- One of two cheeks that form the lifting boom of a monitor support; the mechanism runs between them.
- Datum: the plane midway between the cheeks (z 0) and the lower axle (x 0). The upper axle is at x 177.
- At each axle: a 16 mm wide lug with a 1.5 mm washer on either side, and a 10 mm axle, 25 long, with M6 threads in its ends.
- A 20 mm disc spring, 0.7 high as fitted, presses at one axle of each cheek.
- Stops: a 6 mm pin in each lug, 28 long, 22 mm beyond the axle. The boom swings 40° between its ends.
- Gas spring: 15 mm body, 320 N, on a 6 mm pin, 28 long, at x 128.
- Link: 10 mm wide, from lug to lug, its middle up to 20 mm above the line through the axles. The lugs' ears that hold it reach 28 mm from the axles.
- Underneath, a cable cover with M3 screws 30 mm either side of the middle, on opposite sides of z 0 and 6 mm from it.
- Carries about 4.4 kg. 200 a year.

If both cheeks are the same piece, turned end for end, one set of programs and fixtures serves all 200. For the gas spring's pin it therefore has holes at x 128 and at x 49.

The piece is milled from 6061-T6 flat bar, 239 x 62 x 18.9 mm with round ends. The inside is cleared to 9.5 mm from the middle plane, which fits half a lug and its washer. A 5 mm rim closes the boom along its edges.

Each axle sits 3 mm deep in the cheek, so its length sets the gap and with it the disc spring's force. A 20.5 mm seat, 0.7 mm deep, takes that spring. Curved slots, 6.35 mm wide and 5.5 mm deep, let the stop pins travel 40° and leave 4 mm of cheek outside, so no slot shows.

The model, in CadQuery:

```python
"""Boom half. Two of these, face to face and end for end, are screwed to the axles, with the knuckles' lugs between them; z = 0 is the plane between them."""

import math
import cadquery as cq

LUG = 16
WASHER = 1.5
BOOM_LENGTH = 177
BOOM_R = 31
BOOM_HALF = 19
LIFT = 40
M3, M6_CLEAR, M6_SEAT = 3, 6.6, 11


def polar(r, angle):
    return (r * math.cos(math.radians(angle)), r * math.sin(math.radians(angle)))


AXLE_D = 10
AXLE_SEAT = 3
LIFT_PIN, BOOM_PIN, STOP_REACH, STOP_SLOT = 6, 28, 22, (6.35, 5.5)  # the dowel behind each axle runs in a curved slot of each boom half
GAS_ANCHOR = 128
DISC_SPRING, DISC_GAP = (10.2, 20, 0.5), 0.7  # bore, outside diameter and thickness; its room as fitted
BOOM_STEP, BOOM_RIM, BOOM_SEAT, BOOM_EDGE, BOOM_PLAY = 13, 5, 3.5, 3, 0.1
CHEEK = LUG / 2 + WASHER  # a boom half's inner face
DUCT_SCREW = (30, 6)  # from its middle, along and across
AXLES = [(0, 0), (BOOM_LENGTH, 0)]


def stop_slot(x, angle):
    """A slot whose ends stop the lift."""
    half = LIFT / 2 - math.degrees((STOP_SLOT[0] - LIFT_PIN) / 2 / STOP_REACH)
    inner, outer = STOP_REACH - STOP_SLOT[0] / 2, STOP_REACH + STOP_SLOT[0] / 2
    return (
        cq.Workplane("XY", origin=(x, 0, CHEEK))
        .moveTo(*polar(outer, angle - half))
        .threePointArc(polar(outer, angle), polar(outer, angle + half))
        .tangentArcPoint(polar(inner, angle + half), relative=False)
        .threePointArc(polar(inner, angle), polar(inner, angle - half))
        .tangentArcPoint(polar(outer, angle - half), relative=False)
        .close()
        .extrude(STOP_SLOT[1])
    )


def gas_pin_hole(x):
    """For the gas spring's pin, with the drill's point."""
    r, depth = (LIFT_PIN + 0.1) / 2, BOOM_PIN / 2 - CHEEK
    return (
        cq.Workplane("XZ", origin=(x, 0, CHEEK))
        .polyline([(0, 0), (r, 0), (r, depth), (0, depth + 0.6 * r)])
        .close()
        .revolve(360, (0, 0), (0, 1))
    )


half = (
    cq.Workplane("XY", origin=(0, 0, BOOM_PLAY))
    .center(BOOM_LENGTH / 2, 0)
    .slot2D(BOOM_LENGTH + 2 * BOOM_R, 2 * BOOM_R)
    .extrude(BOOM_HALF - BOOM_PLAY)
    .faces(">Z")
    .edges()
    .chamfer(BOOM_EDGE)
)

# Room for the knuckles at the ends, and between the rims
ends = (
    cq.Workplane("XY")
    .pushPoints([(BOOM_STEP - BOOM_R, 0), (BOOM_LENGTH - BOOM_STEP + BOOM_R, 0)])
    .rect(2 * BOOM_R, 3 * BOOM_R)
    .extrude(CHEEK)
)
room = (
    cq.Workplane("XY")
    .center(BOOM_LENGTH / 2, 0)
    .rect(BOOM_LENGTH, 2 * (BOOM_R - BOOM_RIM))
    .extrude(CHEEK)
)
half = half.cut(ends).cut(room)

# In the cheek: a seat for each axle, and one for the disc spring
cheek = cq.Workplane("XY", origin=(0, 0, CHEEK))
half = half.cut(cheek.circle(DISC_SPRING[1] / 2 + 0.25).extrude(DISC_GAP))
half = half.cut(cheek.pushPoints(AXLES).circle(AXLE_D / 2).extrude(AXLE_SEAT))

half = half.cut(stop_slot(0, 180)).cut(stop_slot(BOOM_LENGTH, 0))

# For the axles' screws
half = (
    half.faces(">Z")
    .workplane(origin=(0, 0, BOOM_HALF))
    .pushPoints(AXLES)
    .cboreHole(M6_CLEAR, M6_SEAT, BOOM_SEAT)
)

# For the gas spring's pin, whichever way round the half lies
for x in (GAS_ANCHOR, BOOM_LENGTH - GAS_ANCHOR):
    half = half.cut(gas_pin_hole(x))

duct_thread = (
    cq.Workplane("XZ", origin=(BOOM_LENGTH / 2 + DUCT_SCREW[0], -BOOM_R, DUCT_SCREW[1]))
    .circle(M3 / 2)
    .extrude(-BOOM_RIM)
)

result = half.cut(duct_thread)
```
